- Job: carries the seal in a gas-loaded cylinder that helps hold up a robot's arm. Oil on the rod side pushes it away from the rod.
- Barrel: honed bore, 70 mm.
- Datum: the rod's 35 mm shoulder, against which the piston seats.
- Rod: an M24 × 2 stud reaches 28 mm past the shoulder; the 4 mm next to the shoulder are undercut.
- Behind the datum there are 59 mm to the cylinder's end when the rod is fully in.
- Stock sealing parts: one U-cup 60 × 70 × 7.5 and two split guide strips 9.7 × 1.5.
- Pull: 31 kN in work, 46 kN at the safety pressure of 160 bar. Stroke 190 mm.
- No oil may pass to the vented rear side.
- Yearly need: 800.

The thread must carry 46 kN without opening a leak path, so the M24 × 2 hole is blind. It is 36.5 mm deep in a body 48 mm long, which leaves 11.5 mm of solid steel behind it and 11 mm to the cylinder's end. The stud engages over 24 mm, one diameter. Clamping the piston to the shoulder with 46 kN takes about 220 N m (0.2 × 46 kN × 24 mm), and a plain round body would give a spanner no hold for that. Its back therefore has two blind holes for a pin spanner, 8 mm in diameter and 8 mm deep, opposite each other on a 44 mm circle. Each takes 5 kN from its pin, and at least 7 mm of steel lies between them and the thread or the grooves.

C45 bar is turned to 69.4 mm, 0.3 mm clear of the bore all round. The piston rides on its guide strips, and steel never touches the honed wall. Their grooves start 4 mm and 34 mm from the back, as far apart as the length sensibly allows, to resist tilting.

The seal groove lies between them, 8 mm wide with a 60 mm floor. The lands beside it are at least 6 mm thick. Both ends have 1 mm chamfers, so that the piston enters the barrel without scraping it.

The part in OpenSCAD (millimetres):

```openscad
// Piston. z = 0 is its back; the datum, where it seats on the rod's shoulder, is its other end at z = 48.

$fn = 180;

BORE_D = 70;
PISTON_L = 48;
PISTON_THREAD = 28;
// places from the piston's back
PISTON_SEAL = 20;
GUIDE_RINGS = [4, 34];
GUIDE_W = 9.7;
GUIDE_T = 1.5;
// two blind holes in the back, for a pin spanner
SPANNER_PCD = 44;
SPANNER_D = 8;
SPANNER_DEPTH = 8;

PISTON_D = BORE_D - 0.6;  // it rides on its guide rings
CHAMFER = 1;
SEAL_W = 8;
SEAL_FLOOR_R = 30;
THREAD_D = 24;
THREAD_PITCH = 2;
eps = 0.4;

module blank() {
    r = PISTON_D / 2;
    rotate_extrude()
        polygon([
            [0, 0],
            [r - CHAMFER, 0],
            [r, CHAMFER],
            [r, PISTON_L - CHAMFER],
            [r - CHAMFER, PISTON_L],
            [0, PISTON_L]
        ]);
}

// A ring-shaped cutter from radius r0 out past the piston's skin.
module groove(r0, z, w) {
    translate([0, 0, z])
        rotate_extrude()
            translate([r0, 0])
                square([BORE_D / 2 + 1 - r0, w]);
}

// A tapped hole from z = 0 down: the thread's size, then the core to full depth.
module tapped_hole(d, pitch, thread, depth) {
    translate([0, 0, -thread])
        cylinder(d = d, h = thread + eps);
    translate([0, 0, -depth])
        cylinder(d = d - pitch, h = depth);
}

difference() {
    blank();

    groove(SEAL_FLOOR_R, PISTON_SEAL, SEAL_W);
    for (z = GUIDE_RINGS)
        groove(BORE_D / 2 - GUIDE_T, z, GUIDE_W);

    translate([0, 0, PISTON_L])
        tapped_hole(THREAD_D, THREAD_PITCH, PISTON_THREAD + 3.5, PISTON_THREAD + 8.5);

    for (s = [1, -1])
        translate([s * SPANNER_PCD / 2, 0, -eps])
            cylinder(d = SPANNER_D, h = SPANNER_DEPTH + eps);
}
```
